The switchgear of a cooling unit hangs above pipes and filters, and needs a housing that keeps spray out.
- Fixed to a flat steel plate, 500 mm tall, with M6 threads. Datum: the middle of the box's back. The threads: four for the box, 340 mm to each side and 200 mm above and below; five for each rail, at its middle and 177.5 and 355 mm to each side; one for an earth screw, 300 mm left at datum height.
- Two device rails, 105 mm above and 115 mm below the datum. Devices span 345 mm left to 362 mm right, rise to 178 mm above and below, and stand up to 130 mm off the back. Only the main switch's handle, 55 mm right on the upper rail, goes on out through the cover. Wires need 50 mm above and below them.
- Cable entries, 70 mm in front of the back. Top: two M50, 90 and 260 mm to the left. Left side: M50 at 150 mm below, and an M20 probe at datum height. Right side: three M32, at datum height and 50 mm above and below.
- Two M6 screws that hold the plate to its frame, 90 mm left, at datum height and 205 mm below, go in through the box's back and stay reachable.
- A removable front cover, screwed on.
- 200 a year.

The devices and their wires settle the size. 178 + 50 mm each way asks for 456 mm of height, and I make it 476. The width is 770 mm, and the 150 mm depth leaves 18 mm in front of the deepest device.

It is a tray folded from 1.9 mm DC01 steel, open at the front. The flanges stop 15.9 mm short of each corner. A square bar is seam-welded into each gap; it closes the corner and gives the cover's screw solid metal. A folded seam alone would offer no thread.

The back has 7 mm holes for the box's own four screws, ten rail screws, an earth screw and the plate's two. I bed the back on the plate in sealant, so none of them lets water in. Entry holes are half a millimetre over the gland threads. All holes are cut by laser in the flat blank. The box is powder-coated light grey after welding, but masked around the earth screw's hole inside, so that the earth terminal meets bare steel.

The part in CadQuery (millimetres):

```python
"""Control box."""

import cadquery as cq

SHEET = 1.9
PORTAL_X = (1680, 3100)
LEG_SCREWS = (-205, 0)
BOX = (770, 150, 476)
BOX_X = 1770
BOX_CORNER = 15.875
BOX_SCREWS = [(x, z) for x in (-340, 340) for z in (-200, 200)]
DIN_SCREWS = [i * 177.5 for i in range(-2, 3)]
DIN_Z = (105, -115)
EARTH_SCREW = (-300, 0)
FEED_X = (-260, -90)
GLAND_Y, DRIVE_GLANDS, SIGNAL_GLAND, GLAND, LARGE_GLAND, DEW_PROBE = -70, (-50, 0, 50), -150, 32, 50, 20


def channel(plane, t, width, depth, length):
    """A sheet with two flanges toward -y, bent at an inside radius of one thickness."""
    w = width / 2
    return (
        cq.Workplane(plane)
        .moveTo(-w, -depth)
        .lineTo(-w, -2 * t)
        .tangentArcPoint((2 * t, 2 * t))
        .lineTo(w - 2 * t, 0)
        .tangentArcPoint((2 * t, -2 * t))
        .lineTo(w, -depth)
        .lineTo(w - t, -depth)
        .lineTo(w - t, -2 * t)
        .tangentArcPoint((-t, t))
        .lineTo(-w + 2 * t, -t)
        .tangentArcPoint((-t, -t))
        .lineTo(-w + t, -depth)
        .close()
        .extrude(length / 2, both=True)
    )


def tray(t, width, depth, height, corner):
    """A sheet on y = 0 with four flanges toward -y."""
    upright = channel("XY", t, width, depth, height - 2 * corner)
    level = channel("ZY", t, height, depth, width - 2 * corner)
    return upright.union(level)


def box_holes():
    return BOX_SCREWS + [(x, z) for x in DIN_SCREWS for z in DIN_Z] + [EARTH_SCREW]


screws = box_holes() + [(PORTAL_X[0] - BOX_X, z) for z in LEG_SCREWS]

# Outside faces of the box
back = cq.Workplane("ZX")
top = cq.Workplane("XY", origin=(0, 0, BOX[2] / 2))
left = cq.Workplane("ZY", origin=(-BOX[0] / 2, 0, 0))
right = cq.Workplane("YZ", origin=(BOX[0] / 2, 0, 0))

result = (
    tray(SHEET, *BOX, corner=BOX_CORNER)
    .copyWorkplane(back)
    .pushPoints([(z, x) for x, z in screws])
    .hole(7, SHEET)
    .copyWorkplane(top)
    .pushPoints([(x, GLAND_Y) for x in FEED_X])
    .hole(LARGE_GLAND + 0.5, SHEET)
    .copyWorkplane(left)
    .pushPoints([(SIGNAL_GLAND, GLAND_Y)])
    .hole(LARGE_GLAND + 0.5, SHEET)
    .copyWorkplane(left)
    .pushPoints([(0, GLAND_Y)])
    .hole(DEW_PROBE + 0.5, SHEET)
    .copyWorkplane(right)
    .pushPoints([(GLAND_Y, z) for z in DRIVE_GLANDS])
    .hole(GLAND + 0.5, SHEET)
)
```
